Design the upper back panel of the robot's skirt. Heights are from the floor; the middle plane is the other datum.

It runs from the waist at 1,030 mm down to a battery opening whose top is at 400 mm. It meets the front panel 45 mm behind the body's axis. Side panels are fixed over its outside and begin 80 mm from the middle.

At 1,019 mm three M4 screws go into the torso, one in the middle and one 74 mm to each side. At 460 mm sit two breakers with 9.6 mm necks, in the middle and 44 mm to the left, and a 16 mm charge socket 44 mm to the right. An 18 mm sonar sits at 520 mm. A technician must reach a plug board, 70 mm wide and 80 mm high, centred at 900 mm. Its cover screws on at 905 mm, 82 mm to each side.

Expect knocks, splashes and 200 sets a year.

Shallow, open and curved, the panel is vacuum formed in ABS from 4 mm sheet, which leaves a 2.7 mm wall. It is widest at the joint with the front, so it comes off the tool without undercuts.

Lower down it is a band 250 mm wide. It reaches 45 mm under each side panel, a broad lap for glue. Toward the waist the body is narrower than that, and the panel runs round to the front joint.

The access opening spans 860 to 942 mm, the height of the plug board. It is 152 mm wide at the bottom and 112 mm at the top, so a hand can get at the plugs. Beside it are two 6 mm holes for M4 rivet nuts, since the wall is too thin to tap. The fittings get holes of 10, 10, 16.25 and 18.25 mm, and the waist screws 4.5 mm.

The model, in CadQuery:

```python
"""Skirt back."""

import math
import cadquery as cq

WAIST = 1030
SKIRT_PARTING, PARTING_GAP = 45, 0.4
SKIRT = tuple((z, half, front, SKIRT_PARTING, back, 2.6, 0) for z, half, front, back in (
    (-10, 244, -297, 224), (140, 244, -296, 223), (300, 241, -284, 220), (455, 228, -249, 210), (600, 204, -199, 198),
    (730, 172, -147, 184), (835, 138, -98, 166), (915, 111, -67, 146), (975, 95, -39, 124), (1020, 89, -24, 111), (1055, 94, -20, 128)))
PANEL_WALL = 2.7
BACK_HALF = 125
BACK_SONAR_Z = 520
COVER_SCREW_AT = (905, 137)
COVER_OPENING = ((76, 860), (56, 942))
COVER_OPENING_RADIUS = 14
HATCH_TOP = 400
SUPPLY_Z, SUPPLY_TURNS = 460, (169, 180, 191)  # main breaker, charge breaker and charge socket
WAIST_SCREW_Z, WAIST_SCREWS = 1019, ((125, 4.5), (180, 4.1), (235, 4.5))  # degrees from the front, and the grip of skirt and nut head
TORSO = (  # z above the waist
    (-22, 85.5, -17, 45, 107, 2.6, 0), (4, 86, -18, 46, 108, 2.6, 0), (30, 95, -18, 50, 113, 3.2, 0.08), (65, 112, -18, 60, 121, 4.6, 0.18),
    (110, 123, -19, 72, 140, 6.5, 0.27), (158, 130, -22, 82, 159, 7, 0.29), (198, 134, -21, 86, 169, 7, 0.3), (228, 137, -5, 88, 173, 5, 0.26),
    (253, 133, 19, 92, 172, 3.2, 0.15), (273, 109, 38, 102, 169, 2.3, 0), (292, 75, 58, 114, 166, 2.1, 0), (309, 46, 78, 122, 166, 2, 0))


def curvatures(rows):
    bend = [[0.0] * len(rows[0]) for _ in rows]
    for _ in range(30):
        for k in range(1, len(rows) - 1):
            bend[k] = [(6 * (a - 2 * b + c) - p - q) / 4 for a, b, c, p, q in zip(*rows[k - 1:k + 2], bend[k - 1], bend[k + 1])]
    return bend


BENDS = {rows: curvatures(rows) for rows in (SKIRT, TORSO)}


def between(rows, t):
    """The row at t (0 is the first, 1 the second), on a fair curve through all rows."""
    k = min(max(int(t), 0), len(rows) - 2)
    u, bend = t - k, BENDS[rows]
    return [(1 - u) * a + u * b - u * (1 - u) * ((2 - u) * p + (1 + u) * q) / 6 for a, b, p, q in zip(rows[k], rows[k + 1], bend[k], bend[k + 1])]


def oval(turn, full):
    """A point of the unit section, turn degrees from its front: (across, ahead)."""
    s, c = math.sin(math.radians(turn)), math.cos(math.radians(turn))
    r = (abs(s) ** full + abs(c) ** full) ** (-1 / full)
    return r * s, r * c


def on_skin(rows, t, turn):
    z, half, front, wide, back, full, narrow = between(rows, t)
    across, ahead = oval(turn, min(full, 2.2) + max(full - 2.2, 0) * (0.65 + 0.35 * math.cos(math.radians(turn))))
    return cq.Vector(half * across * (1 - narrow * max(ahead, 0) ** 2), wide - ahead * ((back - front) / 2 + (wide - (front + back) / 2) * ahead), z)


def under_skin(rows, t, turn, depth):
    """The point that lies depth under the skin, and the skin's outward normal."""
    p = on_skin(rows, t, turn)
    normal = ((on_skin(rows, t, turn + 0.01) - p) * 1000).cross((on_skin(rows, t + 0.0001, turn) - p) * 1000).normalized()
    return p - normal * depth, normal


def level(rows, z, turn, depth, t):
    """The t near the one given at which the layer depth under the skin reaches z."""
    for _ in range(5):
        t += (z - under_skin(rows, t, turn, depth)[0].z) * 0.01 / (between(rows, t + 0.01)[0] - between(rows, t)[0])
    return t


def seat(rows, z, turn, depth=0):
    """A place on the skin for a fitting: its z points out of the shell, its y up."""
    p, normal = under_skin(rows, level(rows, z, turn, 0, sum(r[0] < z for r in rows) - 0.5), turn, depth)
    return cq.Location(cq.Plane(origin=p, xDir=cq.Vector(0, 0, 1).cross(normal), normal=normal))


def ring(points):
    return cq.Wire.assembleEdges([cq.Edge.makeSpline(points, periodic=True, parameters=list(range(len(points) + 1)))])


def skin(rows, depth=0, around=32):
    """The solid inside a skin, or inside the layer that lies depth under it."""
    turns, sections = [180 + 360 * k / around for k in range(around)], []
    for t in (k / 2 for k in range(2 * len(rows) - 1)):
        z = sum(under_skin(rows, t, a, depth)[0].z for a in turns) / around
        points = [under_skin(rows, level(rows, z, a, depth, t) if depth else t, a, depth)[0] for a in turns]
        sections.append(ring([cq.Vector(p.x, p.y, z) for p in points]))
    return cq.Workplane(obj=cq.Solid.makeLoft(sections))


def cover_screws():
    """On the outside of the back panel."""
    return [seat(SKIRT, COVER_SCREW_AT[0], s * COVER_SCREW_AT[1]) for s in (1, -1)]


def cover_opening():
    corners = [*COVER_OPENING, *[(-u, v) for u, v in reversed(COVER_OPENING)]]
    return (
        cq.Workplane("XZ", origin=(0, 250, 0))
        .polyline(corners).close()
        .extrude(250 - SKIRT_PARTING - 15)
        .edges("|Y").fillet(COVER_OPENING_RADIUS)
    )


def waist_screws():
    """On the outside of the skirt."""
    return [cq.Location((0, 0, WAIST)) * seat(TORSO, WAIST_SCREW_Z - WAIST, a, -grip) for a, grip in WAIST_SCREWS]


def skirt_holes():
    """Place and diameter of each round hole in the panel."""
    return [*[(seat(SKIRT, SUPPLY_Z, a), d) for a, d in zip(SUPPLY_TURNS, (10, 10, 16.25))], *[(p, 4.5) for p in waist_screws()],
            (seat(SKIRT, BACK_SONAR_Z, 180), 18.25), *[(p, 6) for p in cover_screws()]]


def drilled(holes, reach=16):
    return cq.Workplane().newObject(
        [cq.Solid.makeCylinder(d / 2, reach, cq.Vector(0, 0, -reach / 2)).moved(place) for place, d in holes])


parting = SKIRT_PARTING + PARTING_GAP / 2
within = cq.Workplane(origin=(-BACK_HALF, parting, HATCH_TOP)).box(2 * BACK_HALF, 300 - parting, WAIST - HATCH_TOP, centered=False)

panel = (
    skin(SKIRT)
    .intersect(within)
    .cut(skin(SKIRT, PANEL_WALL))
    .cut(cover_opening())
    .cut(drilled(skirt_holes()))
)

result = panel
```
